A small stepper motor turns the ball screw of a wafer aligner's slide through a slit coupling. We need its mount. Datum: the shelf's top, and a line across it through two dowels.
- The shelf has 3 mm dowels 17 mm to each side of the screw's axis, standing out 5 mm, and 4.5 mm holes at 8 mm for screws from below.
- Motor: size 17, flange 42.3 mm square, pilot 22 mm, M3 threads 4.5 mm deep on a 31 mm square. Its axis is 27 mm above the shelf.
- The motor stands behind the mount, its flange face 4 mm behind the dowels' line, so that its shaft enters the coupling far enough.
- The coupling ends 13 mm in front of that line.
- Loads: 0.26 N m of torque and 220 g of motor. The screw's own bearing takes the thrust.
- The motor must be in line with the screw again after a change.
- We need 300 a year.

The loads are slight: the torque pulls on the two foot screws, 16 mm apart, with only 260 / 16 = 16 N. What matters is that the motor's axis meets the screw's, as a slit coupling forgives little.

The mount is an upright plate of 6061 aluminium, milled to 44 x 8 x 49 mm, just larger than the motor's flange. A 22.1 mm bore takes the pilot and centres the motor. On the shelf, one dowel enters a round hole and the other a slot that points at it, so a new motor comes back into line without adjustment.

The thickness of 8 mm suits the screws. An M3 x 12 enters the motor by 4 mm, and its thread is 4.5 mm deep. The M4 threads in the foot keep 2 mm of wall on each side.

Those threads stand close to the middle, at ±8 mm. They end below the pilot bore and pass between the motor's two lower screws. The dowels stand further out, where they hold the angle better.

CAD program (FreeCAD, mm):

```python
"""Motor plate.

The origin lies on the shelf's top, under the screw's axis and in the plate's front face. The dowels' line is at y = 4, and the motor stands
on the +y side.
"""

import FreeCAD as App
import Part
from FreeCAD import Vector

DOWN = Vector(0, 0, -1)
FRONT = Vector(0, -1, 0)
SIDES = (-1, 1)
PITCH = {2.5: 0.45, 3: 0.5, 4: 0.7, 5: 0.8, 6: 1}
CLEARANCE = {2.5: 2.9, 3: 3.4, 4: 4.5, 5: 5.5}
THREAD_DEPTH = {2.5: 6.5, 3: 8, 4: 10}  # of blind holes
DOWEL_D = 3
DOWEL_HOLE_DEPTH = 6
DOWEL_SLOT_L, DOWEL_SLOT_DEPTH = 4, 5.5  # for the second pin of each pair
EDGE_BREAK = 0.3
SLEEVE_PLAY = 0.1
BASE_T = 10
SHORT_POST_H = 89
SHELF_Z, SHELF_T = BASE_T + SHORT_POST_H, 10
SHELF_TOP = SHELF_Z + SHELF_T
ROD_Z = 136
MOTOR_PLATE, MOTOR_PLATE_SCREW_X, MOTOR_PLATE_DOWEL_X = (44, 8, 49), 8, 17
MOTOR_PITCH = 31
MOTOR_PILOT = 22
MOTOR_HOLES = [(i * MOTOR_PITCH / 2, j * MOTOR_PITCH / 2) for i in SIDES for j in SIDES]


def drilled(part, points, face, d, depth):
    """Holes into the face that looks along face."""
    for p in points:
        part = part.cut(Part.makeCylinder(d / 2, depth, p, face * -1))
    return part


def tapped(part, points, face, m, depth=None):
    """Blind threads, with the tap drill running on for two pitches."""
    depth = depth or THREAD_DEPTH[m]
    part = drilled(part, points, face, m - PITCH[m], depth + 2 * PITCH[m])
    return drilled(part, points, face, m, depth)


def dowel_holes(part, points, face, depth=DOWEL_HOLE_DEPTH):
    return drilled(part, points, face, DOWEL_D, depth)  # H7


def dowel_hole_and_slot(part, first, second, face, slot_depth=DOWEL_SLOT_DEPTH):
    """The hole locates the piece. The slot points at it, so that the second pin only sets the angle, whatever their distance strays."""
    part = dowel_holes(part, [first], face)
    along = (second - first).normalize()
    side = face.cross(along) * (DOWEL_D / 2)  # H9 across
    tip = along * (DOWEL_SLOT_L / 2)
    end = along * ((DOWEL_SLOT_L - DOWEL_D) / 2)
    a, b = second - end - side, second + end - side
    c, d = second + end + side, second - end + side
    slot = Part.Wire([
        Part.LineSegment(a, b).toShape(),
        Part.Arc(b, second + tip, c).toShape(),
        Part.LineSegment(c, d).toShape(),
        Part.Arc(d, second - tip, a).toShape(),
    ])
    return part.cut(Part.Face(slot).extrude(face * -slot_depth))


(w, t, h), z = MOTOR_PLATE, ROD_Z - SHELF_TOP
plate = Part.makeBox(w, t, h, Vector(-w / 2, 0, 0))
plate = plate.makeChamfer(EDGE_BREAK, plate.Edges)
plate = drilled(plate, [Vector(0, 0, z)], FRONT, MOTOR_PILOT + SLEEVE_PLAY, t)  # NEMA 17
plate = drilled(plate, [Vector(x, 0, z + dz) for x, dz in MOTOR_HOLES], FRONT, CLEARANCE[3], t)
plate = tapped(plate, [Vector(side * MOTOR_PLATE_SCREW_X, t / 2, 0) for side in SIDES], DOWN, 4)
plate = dowel_hole_and_slot(plate, *[Vector(side * MOTOR_PLATE_DOWEL_X, t / 2, 0) for side in SIDES], DOWN)

result = plate
Part.show(result)
```
